This trim piece closes the front of a pool cleaner between its hood and its chassis. Sizes run from the cleaner's middle, with the floor at z = 0 and the front toward -y.

- Hood: 2.5 mm wall, its skin at y = -89 (z = 48) and -87.4 (z = 93), slightly bowed. From about x = ±118 outward it flares into wheel arches, which reach y = -91.5 at x = ±138, z = 58. Its lower edge is at z = 58. A notch in it has corners at x = ±105, z = 58; ±92.5, 83; ±79.5, 83; ±70.5, 74.5. The notch's corners are rounded by 3 mm, and a bevel 3 mm wide takes the hood's skin down by 1.2 mm at its edge.
- Chassis: rim at z = 53.5; a screw boss for a 2.9 mm screw at x = 70, y = -68, top at z = 54.4. Two props, 2 mm wide, stand at x = -70 and x = 0 up to z = 57.5, with their front ends at y = -82.3.
- Side plates: inner faces at x = ±135.5, each with a hole through its 2.5 mm wall, 3.8 long (y) by 3.2 high, at y = -84.2, z = 55.55. The right plate (-x) is on before the panel comes, the left one follows it, and the hood is lowered on last.
- Nothing may stand forward of y = -95.
- Only knocks and hand pressure; pool water and sun.
- 20,000 a year.

The panel has to fill a notch and bridge a long slot, and look like part of the hood. I mould it in ABS, drawn front to back, so one piece does both. The grade is UV-stabilised, since plain ABS turns brittle in the sun.

A bar 4.1 mm high fills the slot and leaves a 0.4 mm seam under the hood. A tenon at each end enters the side plates' holes, so a single screw lug is enough to hold the piece down. The lug's slot runs out to its tip, in the direction of draw, and needs no slide. Pushed from the front, the bar leans on the chassis's two props, 0.1 mm behind it.

In the notch the skin stands 0.4 mm clear of the hood's edge. Its face lies 1.2 mm back, level with the foot of the hood's bevel, and it is cored from behind to 2.2 mm. A lap 1.5 mm thick reaches 2.5 mm behind the hood's edge all round the notch. It hides the seam and stops the thin edge from being pushed in.

The model, in FreeCAD:

```python
"""Front panel."""

import math
import FreeCAD as App
import Part
from FreeCAD import Vector

DRAFT = 0.6
SLOPE = math.tan(math.radians(DRAFT))
PLAY = 0.2
AXLE_Y = 47
WALL, SEAM = 2.5, 0.4
HOOD_FOOT = 58
CREASE_Z = 131.5
RAIL_Z = 53.5
WALL_PLANS = [(48, 138.1, -89, 88.6, 3000, 17), (93, 136.7, -87.4, 86.3, 2000, 17), (CREASE_Z, 134.5, -83.8, 82.6, 1150, 17)]
FLARE_R = 45.6
EAR = 2.3
PANEL = [(105, HOOD_FOOT), (92.5, 83), (79.5, 83), (70.5, 74.5)]
PANEL_SINK, PANEL_BEVEL, PANEL_CORNER = 1.2, 3, 3
BODY_X = 135.5
PLATE_WALL = 2.5
PLATE_OUT = BODY_X + PLATE_WALL
TENON_Y = 84.2
TENON = (3.6, 3)
RAIL_SCREW = (70, 68)
RAIL_EAR_Z = 54.4
SCREW = (2.9, 9.5)


def polar(r, degrees, about=(0, 0)):
    return (about[0] + r * math.cos(math.radians(degrees)), about[1] + r * math.sin(math.radians(degrees)))


def heading(a, b):
    return math.degrees(math.atan2(b[1] - a[1], b[0] - a[0]))


def level(z):
    return App.Placement(Vector(0, 0, z), App.Rotation())


def across(x):
    """A sketch plane in y and z, whose normal is +x."""
    return App.Placement(Vector(x, 0, 0), App.Rotation(Vector(1, 1, 1), 120))


def front(y):
    """A sketch plane in x and z, whose normal is -y."""
    return App.Placement(Vector(0, y, 0), App.Rotation(Vector(1, 0, 0), 90))


def outline(points, plane):
    """A wire through corners (u, v); an entry [(u, v)] is a point on an arc between its neighbours."""
    def place(p):
        return plane.multVec(Vector(p[0], p[1], 0))

    edges, count = [], len(points)
    for k, a in enumerate(points):
        if not isinstance(a, list):
            b = points[(k + 1) % count]
            if isinstance(b, list):
                curve = Part.Arc(place(a), place(b[0]), place(points[(k + 2) % count]))
            else:
                curve = Part.LineSegment(place(a), place(b))
            edges.append(curve.toShape())
    return Part.Wire(edges)


def both_sides(half):
    """An outline from its half at +u."""
    return [*half, *((-u, v) for u, v in reversed(half))]


def grown(points, by):
    """A polygon moved outward."""
    ring = list(zip(points, points[1:] + points[:1]))
    way, out = by * math.copysign(1, sum(a[0] * b[1] - a[1] * b[0] for a, b in ring)), []
    for (a, b), (_, c) in zip(ring[-1:] + ring[:-1], ring):
        m, n = polar(1, heading(a, b) - 90), polar(1, heading(b, c) - 90)
        k = way / (1 + m[0] * n[0] + m[1] * n[1])
        out.append((b[0] + k * (m[0] + n[0]), b[1] + k * (m[1] + n[1])))
    return out


def softened(points, r):
    """A polygon with its corners rounded."""
    out = []
    for a, b, c in zip(points[-1:] + points[:-1], points, points[1:] + points[:1]):
        way = heading(a, b)
        turn = math.remainder(heading(b, c) - way, 360)
        side = math.copysign(90, turn)
        centre = polar(r, way + side, polar(-r * math.tan(math.radians(abs(turn) / 2)), way, b))
        out += [polar(r, way - side, centre), [polar(r, way - side + turn / 2, centre)], polar(r, way - side + turn, centre)]
    return out


def ruled(*wires):
    return Part.makeLoft(list(wires), True, True)


def smooth(*wires):
    return Part.makeLoft(list(wires), True, False, False, 8)


def rib(x0, x1, z0, z1, start, end):
    """A block along y that narrows by its draft from start to end."""
    d = SLOPE * abs(end - start)
    return ruled(outline([(x0, z0), (x1, z0), (x1, z1), (x0, z1)], front(start)),
                 outline([(x0 + d, z0 + d), (x1 - d, z0 + d), (x1 - d, z1 - d), (x0 + d, z1 - d)], front(end)))


def pair(shape):
    return [shape, shape.mirror(Vector(0, 0, 0), Vector(1, 0, 0))]


def plan(z, half, fore, aft, bow, corner, t=0.0):
    """A level section of the hood: bowed front and rear, straight sides, round corners."""
    half, bow, corner, points = half - t, bow - t, corner - t, []
    for way, end in ((1, aft - t), (-1, -fore - t)):
        turn = math.degrees(math.asin((half - corner) / (bow - corner)))
        c = (half - corner, end - bow + (bow - corner) * math.cos(math.radians(turn)))
        a, m, b = polar(corner, 0, c), polar(corner, 45 - turn / 2, c), polar(corner, 90 - turn, c)
        row = [a, m, b, (0, end), (-b[0], b[1]), (-m[0], m[1]), (-a[0], a[1])]
        points += [[(way * u, way * v)] if k % 2 else (way * u, way * v) for k, (u, v) in enumerate(row)]
    return outline(points, level(z))


def crease(t):
    return plan(CREASE_Z - 0.6 * t, *WALL_PLANS[-1][1:], t)


def walls(t=0.0):
    return smooth(*(plan(*row, t) for row in WALL_PLANS[:-1]), crease(t))


def panel_outline(d, below=2.5):
    """The front panel, moved outward, with its slanted ends drawn on below the hood's foot."""
    return grown(both_sides([(PANEL[0][0] + below / 2, HOOD_FOOT - below), *PANEL[1:]]), d)


def on_wall(x, z):
    """A point of the hood's front wall."""
    inside = walls().common(Part.makeLine(Vector(x, 0, z), Vector(x, -99, z)))
    return Vector(x, min(v.Y for v in inside.Vertexes), z)


def panel_recess():
    """The front panel lies back from the hood's skin, and a bevel leads down to it: round each of its two horns, and between them."""
    foot, outer, inner, (x, z) = PANEL
    a, b, c = (on_wall(*at) for at in (foot, outer, (x, z)))
    normal = (b - a).cross(c - a)
    normal.normalize()
    x_dir = Vector(0, 0, 1).cross(normal)
    x_dir.normalize()
    face = App.Placement(a, App.Rotation(x_dir, normal.cross(x_dir), normal, "ZXY"))
    face = face * App.Placement(Vector(-foot[0], -foot[1], 0), App.Rotation())
    horn = [panel_outline(0, 14)[0], outer, inner, (2 * x - inner[0], 2 * z - inner[1]), (2 * x - inner[0], HOOD_FOOT - 14)]
    steps = [(depth, PANEL_BEVEL * (1 - depth / PANEL_SINK)) for depth in (PANEL_SINK + 0.4, -1)]
    sections = []
    for u in (-x - 8, 0, x + 8):
        y = on_wall(u, z).y
        sections.append(outline([(y - 3, HOOD_FOOT - 12), (y + steps[0][0], HOOD_FOOT - 12),
                                 *((y + depth, z + by) for depth, by in steps)], across(u)))
    horn_cut = ruled(*(outline(softened(grown(horn, by), PANEL_CORNER + by), face * level(-depth)) for depth, by in steps))
    return smooth(*sections).multiFuse(pair(horn_cut))


def through_front(points):
    """An outline (x, z) drawn through the hood's front wall."""
    return Part.Face(outline(points, front(-60))).extrude(Vector(0, -35, 0))


def ear(x, y, z, root):
    """A flat lug that runs along y from root, with its top at z; it lies on the chassis's screw boss, and its screw slot is open toward its tip."""
    tip, slot = y + 4.5, SCREW[0] + 2 * PLAY
    lug = rib(x - 5.5, x + 5.5, z - EAR, z + 0.08, root, tip)
    return lug.cut(rib(x - slot / 2 - 0.1, x + slot / 2 + 0.1, z - 4, z + 2, tip + 1, y - slot / 2))


RAIL_TOP, RAIL_BACK = HOOD_FOOT - SEAM, TENON_Y - TENON[0] / 2
RAIL_MIDDLE = (RAIL_Z + RAIL_TOP) / 2


def rail():
    """The bar under the hood's front edge, with a tenon for each side plate and a lug for a screw."""
    _, _, fore, _, bow, _ = WALL_PLANS[0]
    reach, end, tip = fore + 0.25, BODY_X - 0.15, -(AXLE_Y + FLARE_R - 2)
    x = 121
    y = reach + x * x / (2 * bow)
    points = [(-end, -RAIL_BACK), (-end, tip), (-x, y), [(0, reach)], (x, y), (end, tip), (end, -RAIL_BACK)]
    bar = Part.Face(outline(points, level(RAIL_Z - 1))).extrude(Vector(0, 0, 7))
    bar = bar.common(rib(-140, 140, RAIL_Z, RAIL_TOP, -RAIL_BACK, -95))
    tenon = rib(-PLATE_OUT + PLAY, PLATE_OUT - PLAY, RAIL_MIDDLE - TENON[1] / 2, RAIL_MIDDLE + TENON[1] / 2,
                -RAIL_BACK, -RAIL_BACK - TENON[0])
    lug = ear(RAIL_SCREW[0], -RAIL_SCREW[1], RAIL_EAR_Z + EAR, -RAIL_BACK - 1)
    return bar.fuse(tenon).fuse(lug).removeSplitter()


# The lap behind the hood's edge
panel = Part.Face(outline(panel_outline(2.5), front(-70))).extrude(Vector(0, -25, 0))
panel = panel.common(walls(WALL + 0.2))
panel = panel.cut(walls(WALL + 1.7)).cut(Part.makeBox(240, 99, HOOD_FOOT - 1, Vector(-120, -99, 0)))
# The skin, cored from behind, and the rail; the hood's recess runs on through both
skin = through_front(softened(panel_outline(-SEAM, 3.5), PANEL_CORNER)).common(walls(0.5)).cut(walls(WALL + 0.5))
panel = panel.fuse(skin).removeSplitter()
panel = panel.cut(through_front(panel_outline(-3.5)).common(walls(PANEL_SINK + 2.2)))
panel = panel.fuse(rail()).removeSplitter()
panel = panel.cut(panel_recess().cut(walls(PANEL_SINK)))

result = panel.removeSplitter()
Part.show(result)
```
